Background: a metal tool plate on an air slide returns at up to 300 mm/s and stops against the head of a steel bolt. A replaceable soft pad goes between them.

Requirements, with depths from the bolt head's face:

- Bolt head: hexagon, 10 across flats. It has a central recess 5 across and 2.5 deep, with an undercut 6 across from 1.2 to 2.2.
- Plate at rest: 2.5 in front of the head's face.
- The plate's back is flat but has a slot, whose rounded edge crosses 1.7 mm below the pad's centre. There is no support below that edge.
- Load: 0.03 J a stroke, then 330 N held at the highest air pressure.
- Under that load the pad may give no more than 0.8 mm.
- It is pushed in by hand and must stay in when the bolt is turned.
- 5 to 60 °C, 10,000 a year.

With part of its face unsupported, the pad needs a large one. I make it 8.5 mm across, which the hexagon backs fully, and 2.5 thick. After the slot's edge and a 0.5 mm rim radius, about 34 mm² carries the load, so 330 N gives 10 MPa. That is high for urethane. Both its give, which I estimate at 0.6 mm, and its life need a test.

TPU is moulded with the parting line under the head, and the head tapers by 1° to leave the mould. The stem's neck is 5.4 mm in a 5 mm hole, so it grips. Behind the lip a barb of 5.8 mm springs into the undercut. It narrows to 4.4 mm at its tip, which lets a thumb push it in, and it ends 0.2 mm short of the recess's floor so that the head seats flat.

CAD program (build123d, mm):

```python
"""Stop pad."""

from build123d import *

EDGE = 0.3  # the barb's tip is smaller than the hole by this much on each side
LEAD_IN = 0.5  # radius of the head's rim
PAD_D, PAD_T = 8.5, 2.5
PAD_STEM_D = 5
PAD_STEM_L = 2.3
PAD_GRIP = 0.4
PAD_BARB_D = 5.8
PAD_LIP = 1.2
DOWN = (Align.CENTER, Align.CENTER, Align.MAX)

neck = PAD_LIP + 0.2
with BuildPart() as pad:
    with BuildSketch():
        Circle(PAD_D / 2)
    extrude(amount=PAD_T, taper=1)
    fillet(pad.edges().sort_by(Axis.Z)[-1], LEAD_IN)
    Cylinder((PAD_STEM_D + PAD_GRIP) / 2, neck, align=DOWN)
    with Locations((0, 0, -neck)):
        Cone(PAD_STEM_D / 2 - EDGE, PAD_BARB_D / 2, PAD_STEM_L - neck, align=DOWN)

result = pad.part
```
